Behind the tank of a spraying drone, a battery drops into an open bay. This cover finishes the frame round it. Datum: ground under the aircraft's middle, x across, y toward the tail, z up, in mm.

Requirements:
- Sit on a level rim at z = 694. The frame reaches x = ±181, its tail corners are (±122, 312) and its tail edges would meet at (0, 335), but a notch for the tail arm's hinge, x = ±47.5, cuts the rim back to y = 318. The hinge stands in it up to z = 694.
- Four posts at (±143, 127) and (±106, 292), tops at z = 698, take 3.5 mm screws.
- Let the battery lift straight up: x = ±116, y = 96 to 222, with a plug head x = ±36 reaching y = 254.
- Leave a finger catch free: 32 wide, centred on x = -85, y = 225 to 269.
- Stay clear of the tank's upright rear face at y = 86.
- Roof over the rear arm hinges' screw heads, 13 across, at (±210, 193) and (±174, 254), tops at z = 697.
- Sun, mist and rinsing. 2,000 a year.

Since the battery passes through it many times a day, I make the cover a U, open toward the tank, with 3 mm of play round the pack and its plug head. The opening's sides lean back 2°, which guides the pack in and gives the mould its draft. A notch in the opening's rear edge leaves the catch free for a finger.

It's moulded in ASA for the sun, 2.5 mm thick. The main deck lies at z = 704. Over each rear hinge it widens into a wing whose underside, at 701.5, clears the screw heads by over 4 mm. A collar rises to 716 beside the pack, and a hump behind it to 726.

The front edges start at y = 91, 5 mm behind the tank. The four screws stand in wells with 2.5 mm floors on the posts, so their heads stay below the deck.

The cover bears on the rim along the flanks, at the tail beside the notch, and behind the wings. A tail wall that leans in 40° from 3.9 mm outside the frame would pass the frame's edge by 0.65 mm with the inside of its foot, and slanting walls that lean 35° from 4.9 mm outside would pass it by 1.8 mm, which would leave a slot open. So the tail wall leans only 35° and the slanting walls 20°, and their feet are drawn in until they bear on the rim by 1.2 mm. At the flatter slopes, feet drawn in so far would bring the tail wall into the rear screw wells and leave 0.5 mm of deck between the collar and the slanting walls, where the steeper ones leave 3 mm.

CAD program (FreeCAD, mm):

```python
"""Battery surround."""

import math
import FreeCAD as App
import Part
from FreeCAD import Vector

ARM_SWEEP, ARM_DROOP = 22, 2  # the droop is the draft of the frame wall that carries the fork
ROTOR_CENTRE_Y = 9
SIDE_MOUNT_X, SIDE_MOUNT_Y = 162, 200
REAR_MOUNT_Z = 657
FRAME_WALL, COVER_WALL, DRAFT = 4, 2.5, 1
COVER_ROUND = 1.2
TIGHT_ROUND = 0.6
FRAME_HALF = 180
REAR_RIM_Z = 694
OPENING = (121, 84)
TAIL_TIP = (0, 335, REAR_RIM_Z)
BATTERY_HALF = 116
BATTERY_Y = (96, 222)
HEAD_HALF = 32
HEAD_Y = 254
BAY_PLAY = 3
RAIL = (4, 10)
CATCH_X = -85
CATCH_SIZE = (32, 44, 13)
CATCH_Y = BATTERY_Y[1] + BAY_PLAY
WING_X, WING_Y, WING_Z, COLLAR_X, COLLAR_Z, HUMP_Z = 226, (196, 258), 704, 138, 716, 726
LEG_Y, LEG_TOP_X = 127, 143
SURROUND_POSTS = [(s * x, y, z) for x, y, z in ((LEG_TOP_X, LEG_Y, 698), (106, 292, 698)) for s in (-1, 1)]
SCREW_CLEAR = 3.9


def sin(a):
    return math.sin(math.radians(a))


def cos(a):
    return math.cos(math.radians(a))


def tan(a):
    return math.tan(math.radians(a))


def rod(d, z0, z1, draft=0, at=(0, 0)):
    """A round solid along z, d across at z0, that narrows by its draft toward z1."""
    start, length = Vector(at[0], at[1], z0), z1 - z0
    if draft:
        return Part.makeCone(d / 2, d / 2 - length * tan(draft), length, start)
    return Part.makeCylinder(d / 2, length, start)


def pocket(d, z0, z1, draft, corner, at=(0, 0)):
    """A rod whose edge at z0 is rounded: the core of a blind hole."""
    core = rod(d, z0, z1, draft, at)
    return core.makeFillet(corner, [e for e in core.Edges if abs(e.CenterOfMass.z - z0) < 1e-3])


def wall_at(point, heading, lean, out=0):
    """A facet through the point that faces the heading, and looks up by lean."""
    normal = Vector(cos(heading) * cos(lean), sin(heading) * cos(lean), sin(lean))
    return Vector(*point) + normal * out, normal


def level(z, way):
    return Vector(0, 0, z), Vector(0, 0, way)


def faceted(facets, inset=0):
    """A block trimmed by the facets, each set in by inset, and by their mirror images across x = 0."""
    block = Part.makeBox(2000, 2000, 2000, Vector(-1000, -1000, -1000))
    for point, normal in facets:
        for side in (1, -1) if abs(normal.x) > 1e-6 else (1,):
            n = Vector(side * normal.x, normal.y, normal.z)
            o = Vector(side * point.x, point.y, point.z) - n * inset
            beyond = Part.makeBox(6000, 6000, 6000, Vector(-3000, -3000, 0))
            beyond.Placement = App.Placement(o, App.Rotation(Vector(0, 0, 1), n))
            block = block.cut(beyond)
    return block


def inside_corners(shape, turn=10):
    """The edges at which two faces meet in a notch, and turn by more than so many degrees."""
    corners = []
    for edge in shape.Edges:
        middle = edge.valueAt(edge.getParameterByLength(edge.Length / 2))
        faces = shape.ancestorsOfType(edge, Part.Face)
        if len(faces) != 2:
            continue
        a, b = [face.normalAt(*face.Surface.parameter(middle)).normalize() for face in faces]
        if a.getAngle(b) <= math.radians(turn):
            continue
        # a small step out of one face and behind the other stays in the material only at a notch
        if shape.isInside(middle + (a - b).normalize() * 0.01, 1e-6, False):
            corners.append(([round(v, 2) for v in middle], edge))
    corners.sort(key=lambda corner: corner[0])  # rounds that meet are blended in this order
    return [edge for _, edge in corners]


def spot(place, *point):
    """Where a point of a placed piece lies in the product."""
    return place.multVec(Vector(*point))


REAR_Y = ROTOR_CENTRE_Y + SIDE_MOUNT_Y
REAR_RIGHT_ROOT = App.Placement(Vector(SIDE_MOUNT_X, REAR_Y, REAR_MOUNT_Z),
                                App.Rotation(Vector(0, 0, 1), ARM_SWEEP) * App.Rotation(Vector(0, 1, 0), ARM_DROOP))


def below(z):
    """All that lies under the level z."""
    return Part.makeBox(1000, 1000, z - 500, Vector(-500, -500, 500))


SCREW_WELL = 8.5
SURROUND_FRONT = wall_at((0, OPENING[1] + FRAME_WALL + 3, REAR_RIM_Z), -90, 3)
SURROUND_TAIL = wall_at(TAIL_TIP, 79.3, 35, 1.5)  # its foot bears on the rim by 1.2
SURROUND_DECK = [level(650, -1), level(WING_Z, 1), SURROUND_FRONT, SURROUND_TAIL, wall_at((FRAME_HALF + 3, 0, REAR_RIM_Z), 0, 35),
                 wall_at(spot(REAR_RIGHT_ROOT, 1.5, 0, REAR_RIM_Z - REAR_MOUNT_Z), ARM_SWEEP, 20)]  # steep, so that it bears on the rim and still leaves the collar its ledge
SURROUND_WING = [level(650, -1), level(WING_Z, 1), wall_at((WING_X, WING_Y[0], REAR_RIM_Z), ARM_SWEEP, 20), wall_at((WING_X, WING_Y[0] - 18, REAR_RIM_Z), -50, 20),
                 wall_at((200, WING_Y[1] + 8, REAR_RIM_Z), 85, 20), wall_at((0, 120, REAR_RIM_Z), -90, 20)]
SURROUND_COLLAR = [level(650, -1), level(COLLAR_Z, 1), SURROUND_FRONT, SURROUND_TAIL, wall_at((COLLAR_X, 0, COLLAR_Z), 0, 40), wall_at((COLLAR_X, 240, COLLAR_Z), ARM_SWEEP + 8, 40)]
SURROUND_HUMP = [level(650, -1), level(HUMP_Z, 1), SURROUND_TAIL, wall_at((0, 284, HUMP_Z), -90, 65), wall_at((92, 296, HUMP_Z), ARM_SWEEP, 40)]
BAY = [(0, BATTERY_HALF + BAY_PLAY, BATTERY_Y[1] + BAY_PLAY), (0, HEAD_HALF + RAIL[0] + BAY_PLAY, HEAD_Y + BAY_PLAY),
       (CATCH_X, CATCH_SIZE[0] / 2 + 1, CATCH_Y + CATCH_SIZE[1] + 1)]  # middle, half width and end of the openings for pack, head and catch


def surround_body(inset):
    body = faceted(SURROUND_DECK, inset)
    for facets in (SURROUND_WING, SURROUND_COLLAR, SURROUND_HUMP):
        body = body.fuse(faceted(facets, inset)).removeSplitter()
    for x, half, y in BAY:
        opening = [level(600, -1), level(800, 1), wall_at((half, 0, REAR_RIM_Z), 0, -2), wall_at((0, y, REAR_RIM_Z), 90, -2)]
        body = body.cut(faceted(opening, -inset).translated(Vector(x, 0, 0)))
    return body


middle_body = surround_body(COVER_WALL / 2)
wells = [rod(SCREW_WELL + 4, z, z + 70, -DRAFT, (x, y)).common(middle_body) for x, y, z in SURROUND_POSTS]

cover = surround_body(0).cut(surround_body(COVER_WALL))
cover = cover.cut(below(REAR_RIM_Z - COVER_WALL))  # short of the rim, so that the rounds run out through it
cover = cover.fuse(wells).removeSplitter()
cover = cover.makeFillet(COVER_ROUND, inside_corners(cover))
cover = cover.cut(below(REAR_RIM_Z))
for x, y, z in SURROUND_POSTS:
    cover = cover.cut(pocket(SCREW_WELL, z + COVER_WALL, z + 70, -DRAFT, TIGHT_ROUND, (x, y)))
    cover = cover.cut(rod(SCREW_CLEAR, z, z + COVER_WALL, at=(x, y)))

result = cover
Part.show(result)
```
